- Trim for a robotic mower's left flank and wheel arch. x rearward and y right from mid-axle, z from the ground.
- Wheel: 220 mm across, axle at (0, 110) in x and z, tread from y −180 to −230. It is fitted and removed sideways with the panel in place.
- The main cover ends above the flank along x, z = (−313, 145), (−244, 189), (−187, 206), (−54, 230), and over the wheel at y −229. Continue its surface with even gaps.
- The rear cover starts at z 93 behind the wheel.
- Ahead of x −130, stay inside y −227: a trimmer's housing stands there. Its mounting plate runs out under the flank from x −288 to −113, with its top at z 144.
- Chassis: screw posts for 3.9 mm screws from above at (−262, −196) and (−150, −196), tops at z 160; one for a 2.9 mm screw from below at (122, −181), face at z 135.
- Sun, rain, stones, brushing hedges. 60,000 a year.

A wheel that comes off sideways sets the opening: 120 mm radius round the axle, 10 mm more than the tyre.

The panel is a 3 mm skin in two areas that run into each other, a flank ahead of the wheel and a narrow ring round the arch. It follows the main cover's surface with 0.6 mm seams. At the front of the arch, near x −60 and from y −217 to −229, the surface meets the seam at a shallow angle: a flank cut 0.6 mm below the main cover and ended at x −60 would leave a gap of 2 to 3.5 mm. There the flank runs further back and follows the main cover's own edge, 0.6 mm ahead of it. The ring alone would be limp, so a lip about 2 mm thick runs inward round the arch, to 16 mm behind the outer face.

Two tabs, 24 mm wide, rest on the front posts. A slim one reaches in to the rear post and steadies the ring's tail. All three screws are hidden behind the skin.

ASA keeps its colour and toughness in sunlight without paint. The part is drawn outward, along the wheel's axle, because the ring and its lip lie that way. The screw holes run upright, so one slide forms all three.

CAD program (FreeCAD, mm):

```python
"""Left side panel."""

import math
import FreeCAD as App
import Part
from FreeCAD import Vector


def tan(degrees):
    return math.tan(math.radians(degrees))


WALL = 3
SEAM = 0.6  # between two covers
FAR = 400  # beyond everything at the sides, above and behind, for cuts
AXLE_Z = 110
CREASE = [(-523, 0, 152), (-522, 80, 152), (-517, 140, 152), (-492, 188, 154), (-440, 217, 156), (-378, 222, 161), (-311, 223, 168), (-255, 223, 194),
          (-196, 223, 213), (-130, 222, 226), (-63, 217, 235), (0, 199, 237), (52, 174, 235), (85, 138, 229), (103, 80, 225), (106, 0, 225)]
BEVEL = [(-518, 0, 161), (-517, 78, 161), (-512, 137, 161), (-487, 184, 163), (-436, 213, 166), (-376, 218, 173), (-309, 219, 183), (-253, 218, 203),
         (-196, 217, 220), (-130, 214, 233), (-63, 207, 242), (0, 191, 246), (56, 169, 247), (104, 142, 262), (134, 85, 274), (140, 0, 275)]
SHOULDER = [(-507, 0, 176), (-506, 75, 176), (-501, 132, 176), (-477, 175, 178), (-428, 204, 184), (-371, 208, 193), (-305, 207, 203), (-250, 205, 216),
            (-196, 202, 229), (-130, 197, 241), (-63, 190, 250), (0, 177, 257), (54, 159, 263), (99, 133, 274), (130, 80, 282), (136, 0, 283)]
BACK = [(-489, 0, 190), (-488, 70, 190), (-483, 121, 190), (-461, 159, 195), (-417, 185, 205), (-364, 187, 212), (-300, 183, 222), (-247, 179, 230),
        (-196, 174, 239), (-130, 167, 249), (-63, 159, 258), (0, 148, 266), (50, 134, 273), (88, 114, 281), (115, 70, 286), (121, 0, 287)]
LEDGE = [(-462, 0, 202), (-461, 60, 202), (-458, 102, 203), (-437, 132, 210), (-402, 152, 219), (-356, 153, 226), (-294, 147, 235), (-244, 141, 242),
         (-196, 136, 249), (-130, 129, 257), (-63, 121, 266), (0, 112, 274), (44, 103, 279), (74, 89, 283), (95, 58, 287), (100, 0, 288)]
SKIN_FOOT = 85
DECK_Z, DECK_RISE = 274, 0.125  # the main cover's flat top: height above the ground at x = 0, and slope
FENDER_X, FENDER_Z, FENDER_END = 2, 114, 233
FENDER = [(0, 141), (100, 140.5), (150, 139), (195, 134.5), (FENDER_END, 129)]  # (y, radius)
ARCH_R, TRIM_Y = 120, 229
SHELL_SWEEP = [(-313, 145), (-290, 166), (-244, 189), (-187, 206), (-54, 230)]
COVER_FOOT = 93
SIDE_FOOT = 145
BIG, SMALL = (3.9, 2.9, 4.4, 8.4), (2.9, 2.1, 3.3, 6.4)
SIDE_SCREWS, SIDE_TAB = [(-262, 196), (-150, 196)], 160
ARCH_SCREW = (122, 181)
UNDER_Z = 135


def outline(points):
    """A flat face with the given corners."""
    corners = [Vector(*p) for p in points]
    return Part.Face(Part.makePolygon(corners + corners[:1]))


def across(face, y0=-FAR, y1=FAR):
    """A side outline, drawn at y = 0, drawn out across the mower."""
    return face.translated(Vector(0, y0, 0)).extrude(Vector(0, y1 - y0, 0))


def one(shape):
    """The largest solid that a cut leaves."""
    return max(shape.Solids, key=lambda s: s.Volume)


def spline(points, along, first, last):
    """A cubic spline through points at the parameters along, with first and last as its end derivatives."""
    points = [Vector(*p) for p in points]
    count = len(points)
    spans = [0.0] + [b - a for a, b in zip(along, along[1:])] + [0.0]
    slopes = [first] + [(points[k + 1] - points[k]) * (1 / spans[k + 1]) for k in range(count - 1)] + [last]

    # second derivatives at the points
    ratios, rests = [], []
    ratio, rest = 0.0, Vector()
    for k in range(count):
        pivot = 2 * (spans[k] + spans[k + 1]) - spans[k] * ratio
        rest = ((slopes[k + 1] - slopes[k]) * 6 - rest * spans[k]) * (1 / pivot)
        ratio = spans[k + 1] / pivot
        ratios.append(ratio)
        rests.append(rest)
    bends = [Vector()] * (count + 1)
    for k in reversed(range(count)):
        bends[k] = rests[k] - bends[k + 1] * ratios[k]

    poles = [points[0]]
    for k in range(count):
        a, b = spans[k], spans[k + 1]
        slope = slopes[k + 1] - (bends[k] * 2 + bends[k + 1]) * (b / 6)
        poles.append(points[k] + slope * ((b - a) / 3) - bends[k] * (a * b / 6))
    poles.append(points[-1])
    curve = Part.BSplineCurve()
    curve.buildFromPolesMultsKnots(poles, [4] + [1] * (count - 2) + [4], along, False, 3)
    return curve.toShape()


def hull(lines, creases=()):
    """A body through closed lines that lie one above another, each given by its right half; the first and last are flat.
    It flows through the lines, but for those whose numbers are in creases."""
    along = [0.0]
    for k in range(len(lines[0]) - 1):
        along.append(along[-1] + sum(math.dist(line[k], line[k + 1]) for line in lines) / len(lines))
    faces, rims = [], [[], []]
    marks = [0, *creases, len(lines) - 1]
    for side in (1, -1):
        curves = [spline([(x, side * y, z) for x, y, z in line], along, Vector(0, side, 0), Vector(0, -side, 0)) for line in lines]
        for a, b in zip(marks, marks[1:]):
            wires = [Part.Wire([c]) for c in curves[a:b + 1]]
            faces += Part.makeLoft(wires, False, b - a == 1, False, 8).Faces
        rims[0].append(curves[0])
        rims[1].append(curves[-1])
    faces += [Part.Face(Part.Wire(rim)) for rim in rims]
    sewn = Part.makeCompound(faces)
    sewn.sewShape()
    solid = Part.makeSolid(sewn.Shells[0])
    if solid.Volume < 0:
        solid.reverse()
    return solid


def inward(line, by):
    """A line moved toward the middle, as seen from above."""
    out = []
    for k, (x, y, z) in enumerate(line):
        if y:
            before, here, after = (Vector(p[0], p[1], 0) for p in line[k - 1:k + 2])
            way = ((here - before).normalize() + (after - here).normalize()).normalize()
        else:
            way = Vector(0, -1 if k else 1, 0)
        out.append((x + way.y * by, y - way.x * by, z))
    return out


def inside(lines, wall):
    """The lines of a hull, one wall further in."""
    out = []
    for i, line in enumerate(lines):
        moved = []
        for k, (point, flat) in enumerate(zip(line, inward(line, 1))):
            at = Vector(*point)
            level = Vector(*flat) - at
            if i == 0:
                new = at + level * wall - Vector(0, 0, 1)
            elif i == len(lines) - 1:
                new = at + (Vector(0, 0, -1) + level * 0.3) * wall
            else:
                if point[1]:
                    run = (Vector(*line[k + 1]) - Vector(*line[k - 1])).normalize()
                else:
                    run = Vector(0, -1 if k else 1, 0)
                slopes = [Vector(*lines[j + 1][k]) - Vector(*lines[j][k]) for j in (i - 1, i)]
                normals = [run.cross(slope).normalize() for slope in slopes]
                mean = (normals[0] + normals[1]).normalize()
                new = at + mean * (wall / max(mean.dot(normals[0]), 0.7))
            moved.append((new.x, new.y if point[1] else 0, new.z))
        out.append(moved)
    return out


def clearance(x, y, z, screw=BIG, reach=8):
    return Part.makeCylinder(screw[2] / 2, 2 * reach, Vector(x, y, z - reach))


def tab(x, y, z, behind, ahead, width=14, thick=WALL):
    """A flat lug that points toward the middle, with its underside at the given point, which is where its screw sits."""
    sections = []
    for reach in (behind, -ahead):
        grow = reach * tan(0.5)
        x0, x1 = x - width / 2 - grow, x + width / 2 + grow
        z0, z1 = z - grow, z + thick + grow
        sections.append(Part.makePolygon([Vector(a, y + reach, b) for a, b in ((x0, z0), (x1, z0), (x1, z1), (x0, z1), (x0, z0))]))
    return Part.makeLoft(sections, True, True)


def deck_z(x):
    return DECK_Z + DECK_RISE * x


def flank(wall=0):
    foot = [(x, y, SKIN_FOOT) for x, y, z in inward(CREASE, -3)]
    deck = [(x, y, deck_z(x)) for x, y, z in inward(LEDGE, 22)]
    lines = [foot, CREASE, BEVEL, SHOULDER, BACK, LEDGE, deck]
    if wall:
        lines = inside(lines, wall)
        lines[-1] = [(x, y, deck_z(x) - wall) for x, y, z in lines[-1]]
    return hull(lines, creases=(1, 2, 5))


def fender(wall=0):
    """The barrel over both wheels, which also gives the tail its curve."""
    end = FENDER_END - wall
    crown = [(r - wall, min(y, end)) for y, r in FENDER]
    points = [Vector(FENDER_X, -y, FENDER_Z - r) for r, y in crown[:0:-1]] + [Vector(FENDER_X, y, FENDER_Z - r) for r, y in crown]
    curve = Part.BSplineCurve()
    curve.interpolate(points)
    closing = Part.makePolygon([points[-1], Vector(FENDER_X, end, FENDER_Z), Vector(FENDER_X, -end, FENDER_Z), points[0]])
    face = Part.Face(Part.Wire([curve.toShape(), *closing.Edges]))
    return face.revolve(Vector(FENDER_X, 0, FENDER_Z), Vector(0, 1, 0), 360)


def body(wall=0):
    return one(flank(wall).fuse(fender(wall)))


def skin():
    return one(body().cut(body(WALL)))


def region(drop, corners):
    """A side outline from the shell's sweep, lowered by drop, and a run of (x, z) corner points."""
    points = [Vector(x + drop / 2, 0, z - drop) for x, z in SHELL_SWEEP]
    curve = Part.BSplineCurve()
    curve.interpolate(points)
    closing = Part.makePolygon([points[-1], *[Vector(x, 0, z) for x, z in corners], points[0]])
    return Part.Face(Part.Wire([curve.toShape(), *closing.Edges]))


def arch_front():
    """Where the flank runs on over the barrel at the front of the arch: up to a seam ahead of the main cover's edge, which crosses the barrel at a shallow angle."""
    cover = one(fender().common(across(region(0, [(-54, FAR), (-313, FAR)]), 217.8, TRIM_Y + 2)))
    edge = min(cover.Edges, key=lambda e: e.CenterOfMass.x)
    rear = [(p.x - SEAM, p.y, 200) for p in sorted(edge.discretize(3), key=lambda p: p.y)]
    face = outline([(-65.5, rear[0][1], 200), *rear, (-65.5, rear[-1][1], 200)])
    return face.extrude(Vector(0, 0, 40))


def side_panel_blank():
    filler = across(region(SEAM, [(-50, 200), (-50, SIDE_FOOT), (-290, SIDE_FOOT)]), 190, FAR)
    filler = one(filler.common(Part.makeBox(FAR - 60, FAR, FAR, Vector(-FAR, 0, 0))))
    ring = across(outline([(-150, 0, SIDE_FOOT), (0, 0, SIDE_FOOT), (60, 0, COVER_FOOT), (150, 0, COVER_FOOT), (150, 0, FAR), (-150, 0, FAR)]),
                  TRIM_Y + SEAM, FAR)
    blank = skin().common(one(filler.fuse([ring, arch_front()])))
    return one(blank.cut(Part.makeCylinder(ARCH_R, FAR - 150, Vector(0, 150, AXLE_Z), Vector(0, 1, 0))))


def make_right_side_panel():
    """The wheel arch's trim, with the dark flank ahead of it."""
    panel = side_panel_blank()
    profile = [(ARCH_R + 0.3, 1.5), (ARCH_R + 5.8, 1.5), (ARCH_R + 2.8, 4.5), (ARCH_R + 2.6, 16), (ARCH_R + 0.6, 16)]
    lip = outline([(0, FENDER_END - depth, AXLE_Z - r) for r, depth in profile]).revolve(Vector(0, 0, AXLE_Z), Vector(0, 1, 0), 360)
    lip = one(lip.common(across(outline([(-70, 0, 190), (110, 0, COVER_FOOT + 3), (150, 0, COVER_FOOT + 4), (150, 0, FAR), (-70, 0, FAR)]))))
    panel = panel.fuse(lip)
    panel = panel.fuse(tab(*ARCH_SCREW, UNDER_Z - WALL, FENDER_END - 2 - ARCH_SCREW[1], 5, 7.6))  # it steadies the arch's tail
    crest = FENDER_Z + FENDER[-1][1] + 0.25
    land = outline([(-20, TRIM_Y, crest), (-20, TRIM_Y + 5, crest - 0.05), (-20, TRIM_Y + 5, FAR), (-20, TRIM_Y, FAR)])
    panel = panel.cut(land.extrude(Vector(40, 0, 0)))  # a land for the gate
    middle = flank(WALL / 2)
    panel = panel.fuse([one(tab(x, y, SIDE_TAB, 40, 8, 24).common(middle)) for x, y in SIDE_SCREWS])
    for x, y in SIDE_SCREWS:
        panel = panel.cut(clearance(x, y, SIDE_TAB, reach=4))
    panel = panel.cut(clearance(*ARCH_SCREW, UNDER_Z, SMALL, 4))
    return one(panel.removeSplitter())


result = make_right_side_panel().mirror(Vector(0, 0, 0), Vector(0, 1, 0))
Part.show(result)
```
